- What it does: keeps a swinging arm on its upright post at a wearer's shoulder.
- The post is 7.96 mm in diameter. Its end stands 1 mm above the plane where the cap's underside must lie, and has an M4 thread in its centre.
- Under that plane turns a plastic bush flange, 15 mm across, in an arm whose round end is 27 mm across. The flange rubs on the cap; the gap is 0.3 mm.
- The cap must not overhang the arm's round end, where sleeves would catch.
- Upward load from the arm: 81 N.
- Sweat and clothing touch it.
- Yearly need: 5.

A plain disc does this job if it seats on the post and not on the bush. I turn it from 303 stainless, which gives the plastic flange a smooth face to rub on and resists sweat if it is wiped dry.

The underside has an 8 mm recess, 1 mm deep. Its floor rests on the post's end, so tightening the M4 screw can't use up the 0.3 mm gap, and its wall centres the disc. The recess and the face are cut from the same side, which keeps them square to each other.

At 24 mm diameter the disc covers the whole 15 mm flange and stays 1.5 mm inside the arm's edge all round. It is 3 mm thick, so 2 mm remain under the screw head, ample for 81 N. A 0.5 mm chamfer breaks the upper rim for clothing. The screw's hole is the only one. A second hole beside it would do no job, as no pin or screw would meet it and under it would lie only the arm's plain top. It would cost a second operation, in a jig, and let sweat and grit in beside the flange.

The part in build123d (millimetres):

```python
"""Swing cap."""

from build123d import *

CLEAR = {2: 2.4, 2.5: 2.9, 3: 3.4, 4: 4.5}
SWING_BUSH = (8, 10, 5.5, 15)  # bore, outside, length, flange
POST_HEAD, POST_HEAD_T = 24, 3  # the post's cap
POST_PILOT = 1
DOWN_FROM = (Align.CENTER, Align.CENTER, Align.MAX)
UP_FROM = (Align.CENTER, Align.CENTER, Align.MIN)
CUT = Mode.SUBTRACT


def hole(d, depth, lead=0.0):
    """A hole down from each location, with a lead-in at its mouth."""
    Cylinder(d / 2, depth, align=DOWN_FROM, mode=CUT)
    if lead:
        Cone(d / 2, d / 2 + lead, lead, align=DOWN_FROM, mode=CUT)


with BuildPart() as cap:
    Cylinder(POST_HEAD / 2, POST_HEAD_T, align=UP_FROM)
    chamfer(cap.edges().group_by(Axis.Z)[-1], 0.5)
    with Locations(Rot(X=180)):
        hole(SWING_BUSH[0], POST_PILOT)
        hole(CLEAR[4], POST_HEAD_T)

result = cap.part
```
